- Joins the right-hand drive wheel's outer bearing plate to the right-hand end of the rover's tail beam, as seen facing forward. The left side takes a mirrored part.
- Datum: the plate's outer face, at its top rear corner. The plate's top edge is level with the beam's top face.
- Plate: 110 mm long, M5 screws 31 and 73 mm forward, 13 mm down.
- Beam: runs square to the plate, from 3 mm behind the datum to 27 mm ahead of it, and ends 11 mm inboard. M5 bolts 5 and 19 mm forward, 19 mm inboard.
- Load at the wheel axis, 83 mm forward and 80 mm down: 110 N, pointing forward and 51° down.
- One needed a year; dry yard and hall.

One face lies on top of the beam and the other against the plate, at right angles. A stock aluminium angle fits that with no bending: 30 x 30 x 3 mm, sawn 92 mm long and drilled 5.5 mm in four places.

The line of the load passes close to the beam bolts, so the plate hardly tries to swing about them. What remains is the downward part, 85 N, hanging about 12.5 mm beyond the beam's end. That is 1.1 N m. Counting only the 27 mm of angle that lies over the beam, it gives 1,100 / 40 = 27 MPa.

The length starts at the plate's rear edge and runs 19 mm past the front screw. The rear beam bolt is only 5 mm from the sawn end, so that end must be cut to length with care.

The model, in FreeCAD:

```python
"""Near top angle, for the rover's right-hand side.

The origin is the angle's outside corner, halfway along its length: 46 mm ahead of the brief's datum, 3 mm outboard of it and 3 mm above it.
In the finished part x runs rearward, y inboard and z down.
"""

import FreeCAD as App
import Part
from FreeCAD import Vector

NEAR = -1
DOWN = Vector(0, 0, -1)
AHEAD = Vector(1, 0, 0)
CLEAR = {2.9: 3.2, 3: 3.4, 3.5: 3.8, 4: 4.5, 5: 5.5, 6: 6.6, 10: 10.5}
OUTER_Y, OUTER_T, OUTER_PLATE = 238, 3, ((-288, -178), (158, 255))
TOP_ANGLE, TOP_ANGLE_X, TOP_SCREWS, TOP_SCREW_Z, TOP_BOLTS, TOP_BOLT_Y = (30, 30, 3, 92), -242, (-257, -215), 242, (-283, -269), 222


def drill(shape, d, spots, way, depth):
    """Holes that enter at the spots, on a face that looks along way."""
    # each drill starts 1 mm outside the face and ends 1 mm past the depth
    return shape.cut([Part.makeCylinder(d / 2, depth + 2, Vector(*p) + way, way * -1) for p in spots])


def angle_section(w, h, wall, length):
    """An angle across x, at the start of its length: leg w lies along y, leg h along z."""
    points = [(0, 0), (w, 0), (w, wall), (wall, wall), (wall, h), (0, h), (0, 0)]
    return Part.Face(Part.makePolygon([Vector(-length / 2, y, z) for y, z in points]))


s = NEAR

wall = TOP_ANGLE[2]
angle = angle_section(*TOP_ANGLE).extrude(AHEAD * TOP_ANGLE[3])
angle = drill(angle, CLEAR[5], [(x - TOP_ANGLE_X, OUTER_Y + OUTER_T + wall - TOP_BOLT_Y, 0) for x in TOP_BOLTS], DOWN, wall)
angle = drill(angle, CLEAR[5], [(x - TOP_ANGLE_X, 0, OUTER_PLATE[1][1] + wall - TOP_SCREW_Z) for x in TOP_SCREWS], Vector(0, -1, 0), wall)
if s == NEAR:
    angle = angle.mirror(Vector(0, 0, 0), Vector(1, 0, 0))

result = angle
Part.show(result)
```
